Please design the top frame of a precision balance's terminal. It holds touch display, key film and spirit level. The datum is the middle of its face, which slopes 14° down to the user. Positions are in plan, depths vertical.

- Shell below: 198 x 119 mm, 6 mm corners. Its rim runs parallel to the face, 7.5 mm down, with a tongue 1.8 mm high set 1.4 mm inside the outline. Screws of 2.9 mm come up at x ±70, 37.5 mm forward and 44.5 mm back, from seats 14 mm down, and project 10.5 mm.
- Film: 191.4 x 116 mm along the slope, 0.25 mm thick, flush with the face.
- Display under the film: glass 126 x 70 x 1.1 mm, 5 mm forward along the slope; body behind it 119 x 61 mm.
- Level cup: 13.4 mm, upright, 77 mm right, 18.5 mm back, with a 17 mm flange 11 mm down.

Fingers press with 1.5 N. Spills and 70% ethanol reach it. The pan stands behind the rear edge. Volume: 2,000 a year.

Film, glass and level each need their own bed in a sloped face, which one moulding gives without extra parts. I use PBT-GF30, because it stands ethanol and stays stiff round a large window.

Sides, posts and level socket are all upright, so the mould opens vertically along the sloped seam and needs no slide. The gate sits at the rear, where the pan hides its scar.

The face is 3 mm thick, measured vertically. Film and glass take 1.4 mm of it, which leaves a ledge about 1.6 mm thick and 2.5 mm wide under the edge of the glass. The glass bed is 1.4 mm longer and wider than the glass, and the film's bed 0.6 mm longer and wider than the film.

The side wall hangs down outside the shell's tongue with 0.2 mm of play, so spills run past the seam. Four posts meet the screw seats. Their 2.3 mm holes are 11.2 mm deep, so the screws do not bottom and the face stays closed. The level's socket is upright in the sloped face, and the cup enters it from below.

The model, in CadQuery:

```python
"""Bezel. The middle of its face, the brief's datum, lies at x -69, y -196.5, z 59.5; X points right, Y back and Z up."""

from math import cos, radians, sin, tan
import cadquery as cq

SKIN = 2.5
TERMINAL_X, TERMINAL_W, TERMINAL_FRONT, TERMINAL_BACK, TERMINAL_R = -69, 198, -256, -137, 6
PANEL_Z = 59.5
SLOPE = 14
SEAM = 7.5
OVERLAY_RIM = 3
OVERLAY_T = 0.25
LEVEL_X, LEVEL_Y, LEVEL_D = 8, -178, 13.4
GLASS_W = 126
GLASS_H = 70
GLASS_T = 1.1
GLASS_UP = -5
BEZEL_T = 3
WELL_X = 70
WELL_Y = (-234, -152)
WELL_DROP = 14
LEVEL_Z = 53
SIDES = (-1, 1)
RIGHT = (1, 0, 0)


def panel(drop):
    """The plane that lies so far under the terminal's sloped face."""
    return cq.Plane((TERMINAL_X, TERMINAL_Y, PANEL_Z - drop), RIGHT, (0, -sin(radians(SLOPE)), cos(radians(SLOPE))))


def panel_z(y):
    return PANEL_Z + (y - TERMINAL_Y) * tan(radians(SLOPE))


TERMINAL_Y = (TERMINAL_FRONT + TERMINAL_BACK) / 2
TERMINAL_H = (TERMINAL_BACK - TERMINAL_FRONT) / cos(radians(SLOPE))
WELLS = [(TERMINAL_X + s * WELL_X, y) for s in SIDES for y in WELL_Y]


def post(x, y, tip_d, z0, z1, draft):
    root_d = tip_d + 2 * abs(z1 - z0) * tan(radians(draft))
    cone = cq.Solid.makeCone(
        root_d / 2, tip_d / 2, abs(z1 - z0), cq.Vector(x, y, z0), cq.Vector(0, 0, z1 - z0)
    )
    return cq.Workplane(obj=cone)


def slab(*levels, size=(TERMINAL_W, TERMINAL_H, TERMINAL_R), up=0):
    """A sloped slab with upright sides; each level is (how far under the panel, how far inside the outline)."""
    sections = []
    for drop, inset in levels:
        section = (
            cq.Sketch()
            .rect(size[0] - 2 * inset, size[1] - 2 * inset)
            .vertices()
            .fillet(size[2] - inset)
            .reset()
        )
        sections.append(section.moved(panel(drop).location * cq.Location(cq.Vector(0, up, 0))))
    return cq.Workplane("XY").placeSketch(*sections).loft(ruled=True)


flat = cos(radians(SLOPE))
bezel = (
    slab((SEAM, 0.5), (SEAM - 0.5, 0), (0, 0.2))
    .faces(cq.selectors.DirectionMinMaxSelector(panel(0).zDir))
    .edges()
    .fillet(1.5)
    .cut(slab((SEAM + 1, SKIN - 0.1), (BEZEL_T, SKIN + 0.1)))
    .cut(slab((SEAM + 1, 1.2), (SEAM - 2, 1.3)))
)

# Beds of overlay and display glass, and the opening for the display's body
bezel = (
    bezel.cut(slab((-1, OVERLAY_RIM - 0.1), (OVERLAY_T / flat, OVERLAY_RIM)))
    .cut(slab((0, -0.8), ((OVERLAY_T + GLASS_T) / flat, -0.7), size=(GLASS_W, GLASS_H, 1), up=GLASS_UP))
    .cut(slab((1, 2.4), (BEZEL_T + 1, 2.5), size=(GLASS_W, GLASS_H, 3.5), up=GLASS_UP))
)

for x, y in WELLS:
    foot = panel_z(y) - WELL_DROP
    bezel = bezel.union(post(x, y, 6, panel_z(y) - BEZEL_T + 1, foot, 1))
    bezel = bezel.cut(post(x, y, 2.3, foot, foot + 11.2, 0.5))

socket = post(LEVEL_X, LEVEL_Y, LEVEL_D + 3.6, panel_z(LEVEL_Y) + 2, LEVEL_Z, 1).cut(
    cq.Workplane(panel(2)).rect(TERMINAL_W, TERMINAL_H).extrude(20)
)
bezel = bezel.union(socket).cut(post(LEVEL_X, LEVEL_Y, LEVEL_D + 0.1, LEVEL_Z, LEVEL_Z + 14, 0.6))

result = bezel
```
